A lift carriage finds its home height with an inductive switch, 8 mm across, that needs a metal target on the mast; 20 a year.

Datum: the outer front corner of the column, at home height; outward is away from the mast. The column is 80 mm wide steel tube with 6 mm corner radii. The switch looks at it from the front, 14 mm outward of the corner, with its face 12 mm ahead of the column's front. It senses up to 4 mm and should run at half that. A second switch, 29 mm outward, must not see this target.

A rail block passes 16 mm inward of the corner, close in front of the column. The carriage comes home at 40 mm/s and can sink 10 mm lower, where the switch should stay on. Mist all day; no load but knocks.

The switch wants a 2 mm gap and its face is 12 mm ahead of the column, so the target's face must stand 10 mm out. A 10 mm plate welded flat on the column gives that with no bracket to bend or set. S235 welds to the tube, is easily sensed, and is painted with the column.

Outward it reaches 20 mm: 2 mm past the home switch's edge, and 5 mm short of the second switch. Inward it laps the column by 13 mm. The first 6 mm lie over the corner radius, so 7 mm rest on flat metal, and 3 mm stay free beside the passing block.

The height is 24 mm, centred on home. With the carriage 10 mm low, the switch's axis is still 2 mm inside the edge. At 40 mm/s, half the height gives the control 0.3 s. Corners are rounded to 3 mm.

The part in CadQuery (millimetres):

```python
"""Home flag. The column's outer edge is at x = -365, and outward is -x; y is up from home height, and z = 0 is the column's front."""

import cadquery as cq

RAIL_X = 325
COLUMN_W = 80
COLUMN_OUT = RAIL_X + COLUMN_W / 2
FLAG_LAP = 13
FLAG_T = 10
FLAG_H = 24
FLAG_X = (-385, -400)

end = FLAG_X[0]

result = (
    cq.Workplane("XY", origin=(end, 0, 0))
    .box(FLAG_LAP - COLUMN_OUT - end, FLAG_H, FLAG_T, centered=(False, True, False))
    .edges("|Z")
    .fillet(3)
)
```
